One position on a panel gripper holds its suction cup by clamping, because it is changed often and lifts up to 4.5 kg.

The fixing has two metal halves. A spigot 16 mm in diameter stands 5 mm down from the gripper's flat face. A hollow screw comes up from below into the spigot; its shank is 9.5 mm and its head 22 mm in diameter and 5 mm thick. The screw can close on 3 to 6 mm of material between spigot and head.

- Vacuum of 80 kPa comes through the screw.
- Straight lift, with a safety factor of 2.
- 12 mm of height difference to take up.
- Neither metal half may touch the painted panel.
- Clear spot 65 mm across; at most 50 mm from gripper face to panel.
- 20,000 cups a year, at 0 to 50 °C.

The clamp wants a flat web of cup material between two seats. I put a socket of 16 mm, 5 mm deep, in the top and a recess of 22 mm, 5 mm deep, in the roof of the bellows. Between them 4.5 mm is left, with a 9.5 mm hole. At the cup's full hold of 99 N the screw head presses on 309 mm², only 0.3 N/mm².

The boss is 32 mm across, with a narrower step of 27.5 mm round the socket. That leaves 5 mm of wall round the screw head. The boss is also wider than the 31 mm waist, so vacuum can't pull it through onto the panel.

For 4.5 kg with its factor, 88 N, the lip must be 52 mm if 0.72 of it stays sealed. I use 55. One fold gives an expected 15 mm of stroke, which leaves the screw head 8 mm off the panel.

It is one injection moulding in soft TPE, 37.5 mm high.

CAD program (FreeCAD, mm):

```python
"""Cup 55."""

import math

import FreeCAD as App
import Part
from FreeCAD import Vector


class Cup:
    """Sizes of one cup: diameters, and heights above the lip plane."""

    def __init__(self, lip, fold, fold_z, neck, shoulder_z, height, edge, bore, neck_length, roof,
                 waist, waist_z, wall, cone_wall, bend, rim, land):
        self.lip = lip
        self.fold = fold
        self.fold_z = fold_z
        self.neck = neck
        self.shoulder_z = shoulder_z  # where the blend from the upper cone ends and the neck begins
        self.height = height
        self.edge = edge  # radius round the top of the neck
        self.bore = bore
        self.neck_length = neck_length  # from the top down to the roof of the bellows
        self.roof = roof  # flat round the bore
        self.waist = waist  # inside
        self.waist_z = waist_z
        self.wall = wall  # returning wall
        self.cone_wall = cone_wall  # upper cone at the fold
        self.bend = bend  # inside radius of fold and waist, and half that of the shoulder
        self.rim = rim  # height of the lip's edge
        self.land = land  # flat on which the lip stands


class Ring:
    """A round step or bead on a neck."""

    def __init__(self, diameter, height, edge):
        self.diameter = diameter
        self.height = height
        self.edge = edge


class Recess:
    """A counterbore from the roof. Its floor is the ledge that the head of a nipple or hollow screw bears on."""

    def __init__(self, diameter, depth):
        self.diameter = diameter
        self.depth = depth


CUP_55 = Cup(lip=55, fold=55.5, fold_z=16, neck=32, shoulder_z=26, height=31, edge=1.5, bore=9.5, neck_length=8, roof=28,
             waist=31, waist_z=7.5, wall=2.2, cone_wall=2.5, bend=0.8, rim=1.9, land=0.8)
CROWN_55 = Ring(diameter=27.5, height=6.5, edge=2)
SOCKET_55, SOCKET_55_DEPTH, SOCKET_55_CHAMFER = 16, 5, 0.6  # takes the spigot of a separate fitting
RECESS_55 = Recess(diameter=22, depth=5)  # takes the head of its hollow screw


def tangent(a, b):
    """Ends of the straight wall between two bends (r, z, radius); the radius is negative where the outline turns right."""
    slope = math.atan2(b[1] - a[1], b[0] - a[0]) - math.asin((b[2] - a[2]) / math.dist(a[:2], b[:2]))
    return [Vector(r + radius * math.sin(slope), 0, z - radius * math.cos(slope)) for r, z, radius in (a, b)]


def half_section(*bends):
    """A half section in the XZ plane: straight walls that run round bends (r, z, radius); radius 0 is a corner."""
    walls = [tangent(a, b) for a, b in zip(bends, bends[1:] + bends[:1])]
    edges = []
    for (r, z, radius), before, wall in zip(bends, walls[-1:] + walls, walls):
        if radius:
            centre = Vector(r, 0, z)
            outward = (before[1] - centre + wall[0] - centre).normalize()
            edges.append(Part.Arc(before[1], centre + outward * abs(radius), wall[0]).toShape())
        edges.append(Part.LineSegment(*wall).toShape())
    return Part.Face(Part.Wire(edges))


def outer_bends(cup):
    """Waist, fold and shoulder as the outside has them."""
    outer = cup.bend + cup.wall
    waist = (cup.waist / 2 + outer, cup.waist_z, -cup.bend)
    fold = (cup.fold / 2 - outer, cup.fold_z, outer)
    shoulder = (cup.neck / 2 + 2 * cup.bend, cup.shoulder_z, -2 * cup.bend)
    return waist, fold, shoulder


def outside_section(cup):
    """Lip, waist, fold, upper cone and neck, solid to the axis."""
    top_edge = (cup.neck / 2 - cup.edge, cup.height - cup.edge, cup.edge)
    return half_section((0, 0, 0), (cup.lip / 2, 0, 0), (cup.lip / 2, cup.rim, 0), *outer_bends(cup), top_edge, (0, cup.height, 0))


def room_section(cup):
    """The room inside the bellows, from the lip up to the roof."""
    waist, fold, shoulder = outer_bends(cup)
    returning, cone = [(end - start).normalize() for start, end in (tangent(waist, fold), tangent(fold, shoulder))]
    crease = Vector(fold[0], 0, fold[1]) - returning * ((cup.cone_wall - cup.wall) / cone.cross(returning).y)
    roof_z = cup.height - cup.neck_length
    return half_section((0, 0, 0), (cup.lip / 2 - cup.land, 0, 0), (*waist[:2], -cup.bend - cup.wall),
                        (crease.x, crease.z, cup.bend), (cup.roof / 2, roof_z, 0), (0, roof_z, 0))


def bellows(cup):
    """The hollow body of a cup."""
    room = room_section(cup).revolve(Vector(0, 0, 0), Vector(0, 0, 1), 360)
    body = outside_section(cup).revolve(Vector(0, 0, 0), Vector(0, 0, 1), 360)
    return body.cut(room)


def crown(cup, ring):
    """The narrower step on top of a neck."""
    step = Part.makeCylinder(ring.diameter / 2, ring.height, Vector(0, 0, cup.height))
    top_edge = max(step.Edges, key=lambda e: e.CenterOfMass.z)
    return step.makeFillet(ring.edge, [top_edge])


def counterbore(cup, recess):
    """The room that a recess takes out of the roof."""
    return Part.makeCylinder(recess.diameter / 2, recess.depth, Vector(0, 0, cup.height - cup.neck_length))


body = bellows(CUP_55).fuse(crown(CUP_55, CROWN_55)).removeSplitter()
top_z = CUP_55.height + CROWN_55.height
bore = Part.makeCylinder(CUP_55.bore / 2, top_z)
socket = Part.makeCylinder(SOCKET_55 / 2, SOCKET_55_DEPTH, Vector(0, 0, top_z - SOCKET_55_DEPTH))
body = body.cut(bore).cut(socket)
top_edges = [e for e in body.Edges if e.CenterOfMass.z > top_z - 0.01]
body = body.makeChamfer(SOCKET_55_CHAMFER, [min(top_edges, key=lambda e: e.Length)])
body = body.cut(counterbore(CUP_55, RECESS_55))

result = body
Part.show(result)
```
